- Gives a screw thread to the plain outlet neck of a pesticide tank.
- The neck is HDPE, 29.7 mm outside at its lip, tapering wider by 0.6° a side. It is 14 mm long, with a 2 mm cove at its root. Datum: the lip.
- The cap has a trapezoidal thread, 38 mm × 4 mm pitch, 1.5 mm deep. With the cap tight, this thread lies 4 to 12 mm from the lip, chamfered at both ends, and the skirt ends with it. Its gasket must seal on the neck's own lip.
- Screwed tight by hand, the cap pulls with up to 500 N.
- The collar must never come off or trap chemicals behind it.
- No unscrewing cores are available.
- Quantity: 3,000 a year.

The collar has to become one with the neck, so it is HDPE too and is welded on all round at both ends. Its bore has 0.1 mm of play a side and follows the neck's taper. It stops 0.3 mm short of the lip, which leaves the gasket on the neck alone. A 1.5 mm chamfer there takes the welding rod, whose bead must be trimmed to below the lip, or the gasket would rest on it. The other end stands on the root's cove, 12.6 mm from the lip. Its bead must stay less than 2 mm high, to clear the cap's skirt.

Two turns of thread are plenty, though the cap's thread engages only about 1.5 of them. Their roots are about 2 mm wide on a 35 mm circle, so 500 N shears 1.5 × 110 × 2 = 330 mm² at about 1.5 MPa. The wall under the thread is 2.4 mm.

An outside thread releases from a mould that splits along the axis, so no unscrewing core is needed. Slides form the bore and the chamfer.

The model, in CadQuery:

```python
"""Outlet collar."""

import math
import cadquery as cq

LOCK_FLANK = 15
DRAFT = 0.6
LEAN = math.tan(math.radians(DRAFT))
TANK_COVE = 2
SUMP = [(144, 190), (222, 190), (235, 202), (237, 345), (170, 345), (128, 230)]  # its side view
OUTLET_END = 176
OUTLET_R = 15
OUTLET_THREAD = (38, 4, 1.5, 0.3)
THREAD_TURNS, THREAD_RELIEF, RELIEF_STEP = 2, 1.5, 0.6  # on the collars; pitches of relief in the caps, which ends short of the crown
COLLAR_PLAY, WELD_GROOVE = 0.1, 1.5  # the collars slip over the necks; a chamfer at the lip takes the welding rod
DRAIN_GAP = 2.6


def helix_turns(r0, width0, r1, width1, lead, start, turns):
    """Single right-hand turns of a trapezoid about z, whose middle crosses +x at z = start."""
    path = cq.Wire.makeHelix(lead, lead, (r0 + r1) / 2)
    turn = (
        cq.Workplane("XZ")
        .polyline([(r0, -width0 / 2), (r1, -width1 / 2), (r1, width1 / 2), (r0, width0 / 2)])
        .close()
        .sweep(path, isFrenet=True)
    )
    return [turn.translate((0, 0, start + k * lead)) for k in range(turns)]


FLANK = 2 * math.tan(math.radians(LOCK_FLANK))


def thread_top(form, gap):
    """Where a cap's relief ends and the threads begin, below the lip at z = 0."""
    return gap - RELIEF_STEP - THREAD_RELIEF * form[1]


def thread_start(form, gap):
    """Where the middle of a collar's thread first crosses +x."""
    return thread_top(form, gap) - (THREAD_TURNS - 0.3) * form[1]


def neck_thread(form, gap):
    """A collar's thread; it is rooted a little in its wall."""
    diameter, pitch, depth, _ = form
    crest = 0.3 * pitch
    return helix_turns(diameter / 2 - depth - 0.4, crest + FLANK * (depth + 0.4), diameter / 2, crest, pitch, thread_start(form, gap), THREAD_TURNS)


COLLAR_DROP = 0.3
OUTLET_COLLAR = SUMP[0][1] - OUTLET_END - 0.7 * TANK_COVE

wall_r = OUTLET_THREAD[0] / 2 - OUTLET_THREAD[2]
bore_r = OUTLET_R + COLLAR_PLAY
groove_z = -COLLAR_DROP - WELD_GROOVE

collar = (
    cq.Workplane("XZ")
    .polyline([
        (bore_r, -OUTLET_COLLAR),
        (wall_r, -OUTLET_COLLAR),
        (wall_r, -COLLAR_DROP),
        (OUTLET_R + WELD_GROOVE, -COLLAR_DROP),
        (OUTLET_R, groove_z),
        (bore_r - (OUTLET_COLLAR + groove_z) * LEAN, groove_z),
    ])
    .close()
    .revolve(360, (0, 0, 0), (0, 1, 0))
)
for turn in neck_thread(OUTLET_THREAD, DRAIN_GAP):
    collar = collar.union(turn)

result = collar
```
